This piece joins the right end of a folding U-shaped push handle to its pivot on a cleaning robot. Measure from the pivot axis and the inner face, which runs on a friction washer 34 mm across. An M8 bolt is the pivot; its head, 13 mm across and 8 high, and a 16 × 1.6 mm washer must lie below the outer face, under a cap with a 22 mm press-in spigot 7 mm long. Two fixed 6 mm steel pins, opposite each other on a 23 mm circle, reach 5 mm past the inner face. With the handle folded they stand 35° off its line, and they must stop it after 70°. The handle's tube, 30 mm high, 15 wide and 1.5 thick, ends 48 mm behind the axis, its middle 10 mm outside the inner face. An M4 screw holds it, through the wall that faces the robot, at mid-height and 14 mm from the tube's end. A 300 N push at the grip, 320 mm from the axis, is shared by two sides. Yearly need: 1,500.

Half the push puts 150 × 0.32 = 48 N m on this side, and the two pins must stop it: 48 / 0.023 = 2.1 kN each. In a slot wall 5 mm deep that presses with 2,087 / 30 = 70 MPa, which aluminium 6061-T6 bears. At 1,500 a year I mill it from flat bar rather than pay for a casting die.

The body is 20 mm thick with a round end of 17 mm radius, so it covers the friction washer. Two curved slots, 6.1 mm wide and 5.5 deep, let the pins run through 70°.

From outside, a 22 mm recess 10.7 deep hides the 9.6 mm of bolt head and washer. That leaves 3.8 mm of metal over the slots; the bolt's washer bears inside them, on the full 9.3 mm.

A plug of 26.7 × 11.8 mm goes 28 mm into the tube. At its root the stress is 150 × 272 / 1,402 = 29 MPa. Its M4 thread lies at mid-height, where bending is least. The outer face also has a blind 7 mm hole.

The model, in CadQuery:

```python
"""Right knuckle."""

import math
import cadquery as cq

HANDLE_TUBE = (15, 30, 1.5)
HANDLE_SWING = 70
KNUCKLE_R, KNUCKLE_T, KNUCKLE_L, KNUCKLE_PLUG, KNUCKLE_DOT = 17, 20, 48, 28, (-23, -10)

STOP_PIN_R, STOP_PIN = 11.5, (6, 28)
KNUCKLE_RECESS, PIVOT_BORE = (22, 10.7), 8.1  # the recess takes the pivot bolt's head
DOT_HOLE, STOP_SLOT = (7, 6), (STOP_PIN[0] + 0.1, 5.5)
PLUG = (HANDLE_TUBE[1] - 2 * HANDLE_TUBE[2] - 0.3, HANDLE_TUBE[0] - 2 * HANDLE_TUBE[2] - 0.2, 2)  # goes into the tube
side = -1


def arc_slot(radius, swing, width, depth):
    """A round-ended slot along an arc about the origin, with its middle on +x."""
    half, r = math.radians(swing / 2), width / 2
    c, s = math.cos(half), math.sin(half)
    inner, outer = radius - r, radius + r
    tip = (radius * c - r * s, radius * s + r * c)
    return (
        cq.Workplane("XY")
        .moveTo(outer * c, -outer * s)
        .threePointArc((outer, 0), (outer * c, outer * s))
        .threePointArc(tip, (inner * c, inner * s))
        .threePointArc((inner, 0), (inner * c, -inner * s))
        .threePointArc((tip[0], -tip[1]), (outer * c, -outer * s))
        .close()
        .extrude(depth)
    )


plug = (
    cq.Workplane("YZ", origin=(-KNUCKLE_L - KNUCKLE_PLUG, 0, KNUCKLE_T / 2))
    .rect(PLUG[0], PLUG[1])
    .extrude(KNUCKLE_PLUG)
    .edges("|X")
    .fillet(PLUG[2])
)

part = (
    cq.Workplane("XY")
    .moveTo(-KNUCKLE_L, -KNUCKLE_R)
    .lineTo(0, -KNUCKLE_R)
    .threePointArc((KNUCKLE_R, 0), (0, KNUCKLE_R))
    .lineTo(-KNUCKLE_L, KNUCKLE_R)
    .close()
    .extrude(KNUCKLE_T)
    .union(plug)
    .faces(">Z")
    .workplane(origin=(0, 0, KNUCKLE_T))
    .tag("top")
    .cboreHole(PIVOT_BORE, *KNUCKLE_RECESS)
    .workplaneFromTagged("top")
    .pushPoints([(KNUCKLE_DOT[0], -side * KNUCKLE_DOT[1])])
    .circle(DOT_HOLE[0] / 2)
    .cutBlind(-DOT_HOLE[1])
    .workplaneFromTagged("top")
    .pushPoints([(-KNUCKLE_L - KNUCKLE_PLUG / 2, 0)])
    .hole(4)
)

# the stop pins run in these slots
slot = arc_slot(STOP_PIN_R, HANDLE_SWING, *STOP_SLOT)
for middle in (0, 180):
    part = part.cut(slot.rotate((0, 0, 0), (0, 0, 1), middle))

result = part
```
